On the inner side of an exoskeleton's leg link, a steel pin stands out toward the wearer's leg. Its collar is 32 mm across and 14 high, with wrench flats, and beyond it the pin narrows. We want that hard, edged collar surrounded by something smooth.

Datum is the pin's axis where it meets the link. The link there is a flat aluminium bar 32 mm wide, with M4 threads 38 mm either side of the pin along the bar. The leg's shell is about 37 mm from the bar and must never be touched, though the link may shift by 6 mm. The part is fitted after the pin, over its free end, and must come off again with an ordinary key. It carries no load beyond a knock or a hand. Dry room. Yearly need: 80 pieces.

To hide a 14 mm collar the pad has to be a little taller, so it rises to 16 mm in the middle and falls in one arc to 3 mm at the ends. That leaves 21 mm to the leg's shell, well over the 6 mm of shift.

It is 100 mm long and 42 wide, which covers the bar's edges by 5 mm each side, with 16 mm corners so that none of them snags. Left sharp, the upper outer edge would stand up to 16 mm high along the sides and only swap the collar's edge for another, so it is rounded to a 2 mm radius all round. At the ends that leaves 1.8 mm of upright face. A 33 mm hole slips over the collar.

The screw heads sink into 9 mm wells and bear on 3 mm of material, below the curved surface.

At 80 a year a mould wouldn't pay, and milling the arc would cost more than the part is worth. Printed PA12 is tough enough for knocks, needs no supports for the wells, and is painted afterwards.

The model, in build123d:

```python
"""Link pad."""

from collections import namedtuple
from build123d import *

Z = Vector(0, 0, 1)
BOTH = (1, -1)  # the two sides of the pin along the bar, +x and -x
SHELL_WALL = 3  # material under the screw heads, and height of the pad's ends before rounding
BOSS_BORE = 9
BOSS_HOLE = 4.8
Drilling = namedtuple("Drilling", "at along d depth kind through head sink pitch")


def plain(at, along, d, depth, head=0, sink=0, through=True):
    """A drilled hole; with head and sink it is counterbored, with head alone countersunk."""
    return Drilling(Vector(at), along, d, depth, "drill", through, head, sink, 0)


LINK_PAD_L, LINK_PAD_W, LINK_PAD_H, LINK_PAD_SCREW = 100, 42, 16, 38  # round the coupling pin's collar
LINK_PAD_EDGE_R = 2  # rounding of the upper outer edge
LINK_PAD_HOLES = [plain((s * LINK_PAD_SCREW, 0, LINK_PAD_H), -Z, BOSS_HOLE, LINK_PAD_H, BOSS_BORE, LINK_PAD_H - SHELL_WALL) for s in BOTH]


def pilot(hole):
    """Diameter and depth of the drill that goes ahead of the tap, reamer or boring head."""
    d = {"tap": hole.d - hole.pitch, "ream": round(hole.d - 0.2, 1), "bore": round(hole.d - 0.5, 1), "drill": hole.d}[hole.kind]
    return round(d, 2), hole.depth + (0 if hole.through else {"tap": 2 * hole.pitch, "ream": 0.5, "drill": 0}[hole.kind])


def drill(holes):
    """Cuts a list of holes in the piece that is being built."""
    cutters = []
    for h in holes:
        core, deep = pilot(h)
        mouth = [(h.head / 2, 0), (h.head / 2, h.sink), (h.d / 2, h.sink)] if h.sink else [(h.head / 2, 0), (h.d / 2, (h.head - h.d) / 2)] if h.head else [(h.d / 2, 0)]
        floor = [(0, h.depth)] if h.through else [(core / 2, h.depth), (core / 2, deep), (0, deep + 0.3 * core)]
        points = [(r, 0, z) for r, z in dict.fromkeys([(0, 0), *mouth, (h.d / 2, h.depth), *floor])]
        cutters.append(Plane(h.at, z_dir=h.along).location * Solid.revolve(Face(Wire.make_polygon(points)), 360, Axis.Z))
    if cutters:
        add(cutters, mode=Mode.SUBTRACT)


half = LINK_PAD_L / 2
with BuildPart() as part:
    with BuildSketch(Plane.XZ):
        with BuildLine():
            Polyline((-half, SHELL_WALL), (-half, 0), (half, 0), (half, SHELL_WALL))
            ThreePointArc((half, SHELL_WALL), (0, LINK_PAD_H), (-half, SHELL_WALL))
        make_face()
    extrude(amount=LINK_PAD_W, both=True)
    with BuildSketch():
        RectangleRounded(LINK_PAD_L, LINK_PAD_W, 16)
        Circle(16.5, mode=Mode.SUBTRACT)
    extrude(amount=2 * LINK_PAD_H, mode=Mode.INTERSECT)
    fillet(part.faces().sort_by(Axis.Z)[-1].outer_wire().edges(), LINK_PAD_EDGE_R)  # before the wells cut the curved face
    drill(LINK_PAD_HOLES)

result = part.part
```
